- Job: the axle on which a robot's wheel arm swings through 14.5°.
- Positions run along the axis from the inner bearing's inner face (z 0), outward.
- Two 6001 ball bearings, 12 mm bore and 8 mm wide, at z 0–8 and 57–65.
- The inner bearing is already in its plate when the shaft goes in; nothing may be pressed through its balls.
- The wheel arm has a 16.00 mm reamed bore from z 10 to 48 and must not turn or creep on the shaft.
- Each bearing carries up to 2.6 kN radially, over a bump with the tyre scrubbing. Tyre scrub pushes along the axis with up to 320 N, either way, and the outer bearing takes it.
- After assembly only the outer end can be reached.
- Spray and road dirt, no upkeep. 160 a year.

Each diameter follows from what slides over it. The inner journal is 11.96 mm, a slip fit for retaining compound, so the seated bearing is never pressed. The arm's seat is 16.04 mm, a press fit in the 16.00 bore, with a short taper to start it. A 20 mm collar at z 48 tells the press when to stop.

At that collar the outer bearing's 2.6 kN acts 13 mm away: 33.8 N·m on 16 mm, or 84 MPa. That leaves room for 303 stainless, which turns well and needs no coating in the wet.

The outer bearing sits against a shoulder at z 57. Beyond it an M10 thread takes a nut that clamps the inner ring, so scrub is held both ways. The undercut before the thread is 7.8 mm in diameter, where 320 N adds only 7 MPa.

The shaft is turned in two chuckings, the threaded end last.

The model, in FreeCAD:

```python
"""Pivot shaft. Here z runs outward from the robot's middle: the inner bearing's inner face, z 0 in the brief, lies at z 106."""

import FreeCAD as App
import Part
from FreeCAD import Vector

LEAD_IN = 0.3
SLIP = 0.02
TIGHT = 0.01
PIVOT_D = 16
PIVOT_PLATE_Y = 173
TOWER_Y = 114
SWING_Y = 154
SWING_HUB = 38


def section(corners, edge=LEAD_IN):
    """Half section (radius, z) of a round piece, each outside corner broken for a lead-in."""
    turning = sum(a[0] * b[1] - b[0] * a[1] for a, b in zip(corners, corners[1:] + corners[:1]))
    outline = [Vector(r, 0, z) for r, z in corners]
    points = []
    for k, p in enumerate(outline):
        back, on = outline[k - 1] - p, outline[(k + 1) % len(outline)] - p
        square = abs(back.dot(on)) < 0.1 * back.Length * on.Length
        if edge and p.x and back.cross(on).y * turning > 0 and square and min(back.Length, on.Length) > 2.2 * edge:
            points += [p + back * (edge / back.Length), p + on * (edge / on.Length)]
        else:
            points.append(p)
    return Part.Face(Part.makePolygon(points + points[:1]))


PIVOT_BEARING_Y = PIVOT_PLATE_Y - 2  # outer face of the outer bearing
PIVOT_SHAFT_SECTION = [(0, TOWER_Y - 8), (6 - SLIP, TOWER_Y - 8), (6 - SLIP, TOWER_Y), (7.9, TOWER_Y), (7.9, SWING_Y - SWING_HUB - 0.6), (PIVOT_D / 2 + 2 * TIGHT, SWING_Y - SWING_HUB), (PIVOT_D / 2 + 2 * TIGHT, SWING_Y), (10, SWING_Y), (10, SWING_Y + 4), (8, SWING_Y + 4),
                       (8, PIVOT_BEARING_Y - 8), (6, PIVOT_BEARING_Y - 8), (6, PIVOT_BEARING_Y - 2), (3.9, PIVOT_BEARING_Y - 2), (3.9, PIVOT_BEARING_Y + 0.5), (5, PIVOT_BEARING_Y + 0.5), (5, PIVOT_BEARING_Y + 10), (0, PIVOT_BEARING_Y + 10)]

shaft = section(PIVOT_SHAFT_SECTION).revolve(Vector(0, 0, 0), Vector(0, 0, 1), 360)

result = shaft
Part.show(result)
```
